Datum: hinge line at mid height, on the posts' outer faces; x toward the latch.
- Closes a machine's side between two posts (x −2 and 778) and three panel edges (x 756 and ±673 high), flush with the posts.
- Weld-on hinges at ±510 high.
- Key-locked lever handle on x 714, mid height: barrel Ø24, M5 screw 40 below. Its cam draws the door's edge against lugs 30 behind the outer face.
- A guard lock's Ø10 bolt drops from above at x 737, 17 behind the outer face, and ends 661 above mid height.
- Behind it, a collar of 546 × 506 round a spray chamber's hatch ends 9 behind the outer face, centred on x 358, 360 below mid height. A foam seal 10 thick must be squeezed to 7.
- 690 bar jets can point at the hatch from about 850 mm.
- 20 a year.

The door has to press a seal and stay flat, yet swing by hand. A folded pan is light enough to swing, but needs stiffening for the seal: 2 mm DC01 sheet, 750 × 1,340 mm, with all four edges turned in by 30 and two tubes welded to its back. It weighs about 19 kg. The corners are relieved for the press brake and then welded shut, and the door is powder-coated.

With a 2 mm face, the collar ends 7 mm behind the sheet, which is just the squeezed height of the seal. So the seal can be glued straight to the door, without packing.

The foam also settles where the latch sits. At about 0.05 N/mm² on the collar's edge, 2,100 mm long and 3 wide, it pushes back with some 300 N. With the only latch at mid height, all of that lies below it, and a bare sheet gives way by about 2 of the 3 mm of squeeze at the collar's upper side. So the handle is 360 lower than the brief has it, level with the hatch's middle, and the keeper's designer is asked to move the keeper and its lugs down by the same 360. The door's upper corner, 1,030 above the latch, is held only by the guard lock's bolt.

Two tubes of 25 × 25 × 2 stiffen the sheet: one from side to side just above the seal, and one from there to the lower edge, between seal and handle. They are welded on in short stitches, to keep the sheet flat, and stop 3 short of the turned-in edges, so that they clear the bends and drain before coating. The collar's upper side puts 82 N on the cross tube, which bends by 5 × 82 × 740³ / (384 × 210,000 × 14,800) = 0.14 mm. Half of that load and the 76 N of the collar's near side bend the hinged edge by some 0.4 and 0.3 mm between its hinges. Together that is about 0.8 mm, so the foam keeps over 2 mm of its squeeze.

There is no window, as a pane would face the jets. How the bare sheet stands a stray jet is to be tested.

The turned-in top edge also takes the guard lock: the bolt drops into a Ø12 hole in it, with 1 mm of play all round, so no separate striker is needed. The handle needs only a hole of 24.5 and one of 5.5.

The part in OpenSCAD (millimetres):

```openscad
// Service door.

$fn = 96;

SKIN = 2;
DOOR_DEPTH = 30;
DOOR_GAP = 4;
HANDLE_IN = 40;
FRAME_TUBE = 40;
RIGHT_POST_YS = [1470, 2210];
SERVICE_YS = [672, 1426];
SERVICE_ZS = [960, 2300];
LOCK_SEAT = 41;
LOCK_GAP = 7;
LOCK_STROKE = 14;
HATCH_Y = 1030;
HATCH_Z = 1270;
SEAL_W = 556;
SEAL_H = 516;
SEAL_ROOM = 10;  // from the seal to the tubes
TUBE = 25;
TUBE_WALL = 2;
TUBE_END = 5;  // from the door's outline, clear of the bends

width = SERVICE_YS[1] - SERVICE_YS[0];  // between the gaps' middles
height = SERVICE_ZS[1] - SERVICE_ZS[0];
handle_x = width - HANDLE_IN;
lock_x = RIGHT_POST_YS[0] - FRAME_TUBE / 2 - LOCK_SEAT - SERVICE_YS[0];
hatch_x = HATCH_Y - SERVICE_YS[0];
hatch_y = HATCH_Z - (SERVICE_ZS[0] + SERVICE_ZS[1]) / 2;  // the handle is level with it
cross_y = hatch_y + SEAL_H / 2 + SEAL_ROOM + TUBE / 2;
upright_x = hatch_x + SEAL_W / 2 + SEAL_ROOM + TUBE / 2;
eps = 0.1;

// A w by h rectangle that stands on y = 0, with its lower corners rounded.
module trough(w, h, r) {
    hull() {
        for (s = [-1, 1])
            translate([s * (w / 2 - r), r]) circle(r);
        translate([-w / 2, h - 1]) square([w, 1]);
    }
}

// The section of a bent sheet with two sides folded up, inside radius t.
module folded(w, h, t) {
    difference() {
        trough(w, h, 2 * t);
        translate([0, t]) trough(w - 2 * t, h - t + eps, t);
    }
}

// A folded sheet along y, cut back at its ends to relieve the corners.
module half_pan(w, l, h, t) {
    low = l / 2 - 2 * t;
    high = l / 2 - t - 0.2;
    intersection() {
        rotate([90, 0, 0])
            linear_extrude(l, center = true) folded(w, h, t);
        rotate([90, 0, 90])
            linear_extrude(w + 2, center = true)
                polygon([
                    [low, -1], [low, 2 * t], [high, 2 * t], [high, h + 1],
                    [-high, h + 1], [-high, 2 * t], [-low, 2 * t], [-low, -1]
                ]);
    }
}

// A sheet of w by l on z = 0 with four sides folded up to h, inside radius t; the corners are relieved and welded shut.
module pan(w, l, h, t) {  // without the weld beads in its corners
    half_pan(w, l, h, t);
    rotate([0, 0, 90]) half_pan(l, w, h, t);
}

// A square tube along x on the sheet's back, sunk in by eps to make one solid.
module tube(l) {  // without its corner radii
    translate([0, -TUBE / 2, -SKIN - TUBE])
        difference() {
            cube([l, TUBE, TUBE + eps]);
            translate([-eps, TUBE_WALL, TUBE_WALL])
                cube([l + 2 * eps, TUBE - 2 * TUBE_WALL, TUBE - 2 * TUBE_WALL]);
        }
}

// A hole through the door's skin.
module drill(x, y, d) {
    translate([x, y, -SKIN - eps]) cylinder(d = d, h = SKIN + 2 * eps);
}

difference() {
    union() {
        translate([width / 2, 0, 0])
            rotate([180, 0, 0])
                pan(width - DOOR_GAP, height, DOOR_DEPTH, SKIN);

        // stiffening tubes: across above the seal, and from there down between seal and handle
        translate([DOOR_GAP / 2 + TUBE_END, cross_y, 0])
            tube(width - DOOR_GAP - 2 * TUBE_END);
        translate([upright_x, TUBE_END - height / 2, 0])
            rotate([0, 0, 90])
                tube(cross_y - TUBE / 2 + height / 2 - TUBE_END + eps);
    }

    // latch spindle and dish screw
    drill(handle_x, hatch_y, 24.5);
    drill(handle_x, hatch_y - 40, 5.5);

    // lock bolt, through the upper edge
    translate([lock_x, height / 2 + LOCK_GAP, -17])
        rotate([90, 0, 0])
            cylinder(d = 12, h = LOCK_STROKE);
}
```
